This plate closes the top of a spraying drone's core and ties its four arm clamps together. Positions are from the body's centre; the arms lie at 45, 135, 225 and 315 degrees.
- Each clamp starts 70 mm out and has M5 threads at 77 and 113 mm, 15.5 mm to either side of the arm, and one on the arm's line at 82 mm.
- Two M5 pinch screws per clamp, at 77 and 113 mm and 26 mm to the left looking outward, have their heads below the plate. A 4 mm key must reach them.
- M3 posts stand at (±47, ±142), (±122, ±72) and (±25, ±78).
- A circuit board 96 mm square, corners cut by 20 mm, must lift out from below.
- Room: an outline with corners (±114, 0), (±131, ±79), (±52, ±158).
- Each arm pushes inward with 3.1 kN at peak thrust.
- 2,000 a year; as light as possible.

The plate is flat, full of holes and loaded in its own plane, so I laser-cut it from 2.5 mm 6061-T6 and anodise it black.

The central opening is 120 mm square, which leaves 12 mm round the board. Its corners are cut by 22 mm, so the edge stops 69.3 mm out, just short of the clamps.

What remains is a ring pushed in at its corners. Each side carries 3.1 / √2 = 2.2 kN. The critical strip is the 28 mm between the opening and the end window, less a 3.4 mm post hole: 2.2 kN / (24.6 x 2.5 mm) = 36 MPa, ignoring the strip beyond the window. But the strip must also stay flat, and that sets the thickness. Over the 87 mm between the nearest screws of two clamps, a strip of 1.5 mm buckles at π² x 69,000 x (28 x 1.5³ / 12) / 87² = 0.7 kN if its ends can tilt, a third of its load, and at four times that, 2.8 kN, if they are held rigidly, which is only 1.3 times its load. At 2.5 mm it bears π² x 69,000 x (28 x 2.5³ / 12) / 87² = 3.3 kN even with ends that tilt, 1.5 times its load. Whether the thicker strip stays flat is still for a load test.

I ask the designer who picks the posts for 9 mm ones on this plate instead of 10 mm, so that their tops stay where they are. Their 5 mm screws, put in from below, still grip them by 2.5 mm, five turns of thread.

The two end windows save weight. Clamp screws get 5.3 mm holes, and the pinch screws 6.5 mm holes, which pass the key but not the head.

The model, in CadQuery:

```python
"""Upper plate."""

import math
import cadquery as cq

M3_CLEAR = 3.4
ARM_ANGLES = (45, 135, 225, 315)
BODY_QUARTER = ((119, 0), (136, 81), (54, 163))
BODY_CORNER = 7
SHELL_WALL = 2
RIM_INSET = 2.4
PLATE_T = 2.5  # keeps the strips between the clamps from buckling
WELL, WELL_CORNER = 120, 22
CLAMP_RS = (77, 113)
CLAMP_BOLTS = 31
CLAMP_CLEAR = 5.3
PIN_R = 82
CLAMP_PINCH = 26
KEY_HOLE = 6.5
DECK_POST = (25, 78)
CANOPY_SCREWS = ((47, 142), (122, 72))


def fourfold(*points):
    return [(sx * x, sy * y) for x, y in points for sx, sy in ((1, 1), (-1, 1), (-1, -1), (1, -1))]


def turned(x, y, angle):
    c, s = math.cos(math.radians(angle)), math.sin(math.radians(angle))
    return x * c - y * s, x * s + y * c


CLAMP_SCREWS = [(r, s * CLAMP_BOLTS / 2) for r in CLAMP_RS for s in (-1, 1)]
CLAMP_PINCHES = [(r, CLAMP_PINCH) for r in CLAMP_RS]
CLAMP_HOLES, PINCH_HOLES, PIN_HOLES = ([turned(*p, a) for a in ARM_ANGLES for p in places] for places in (CLAMP_SCREWS, CLAMP_PINCHES, [(PIN_R, 0)]))
CANOPY_HOLES, DECK_HOLES = fourfold(*CANOPY_SCREWS), fourfold(DECK_POST)


def polygon(points, radius):
    return cq.Workplane("XY").polyline(points).close().extrude(PLATE_T).edges("|Z").fillet(radius)


def body_corners(inset):
    """The waisted octagon that canopy, shell and plates share, and the radius of its corners."""
    right = [(x, -y) for x, y in BODY_QUARTER[:0:-1]] + list(BODY_QUARTER)
    corners = [cq.Vector(x, y) for x, y in right] + [cq.Vector(-x, -y) for x, y in right]
    inward = [cq.Vector(0, 0, 1).cross(b - a).normalized() for a, b in zip(corners, corners[1:] + corners[:1])]
    moved = [p + (m + n) * (inset / (1 + m.dot(n))) for p, m, n in zip(corners, inward[-1:] + inward, inward)]
    return [(p.x, p.y) for p in moved], max(BODY_CORNER - inset, 3)


def body_plan(inset):
    corners, radius = body_corners(inset)
    return polygon(corners, radius)


def plate_windows():
    """Lightening windows at nose and tail."""
    return [polygon([(-30, s * 88), (30, s * 88), (44, s * 118), (30, s * 138), (-30, s * 138), (-44, s * 118)], radius=6) for s in (-1, 1)]


well = (
    cq.Workplane("XY")
    .rect(WELL, WELL)
    .extrude(PLATE_T)
    .edges("|Z")
    .chamfer(WELL_CORNER)
    .edges("|Z")
    .fillet(10)
)

plate = body_plan(RIM_INSET + SHELL_WALL + 1.3).cut(well)
for window in plate_windows():
    plate = plate.cut(window)

plate = (
    plate.faces(">Z")
    .workplane(origin=(0, 0, 0))
    .pushPoints(CLAMP_HOLES + PIN_HOLES)
    .hole(CLAMP_CLEAR)
    .pushPoints(PINCH_HOLES)
    .hole(KEY_HOLE)
    .pushPoints(CANOPY_HOLES + DECK_HOLES)
    .hole(M3_CLEAR)
)

result = plate
```
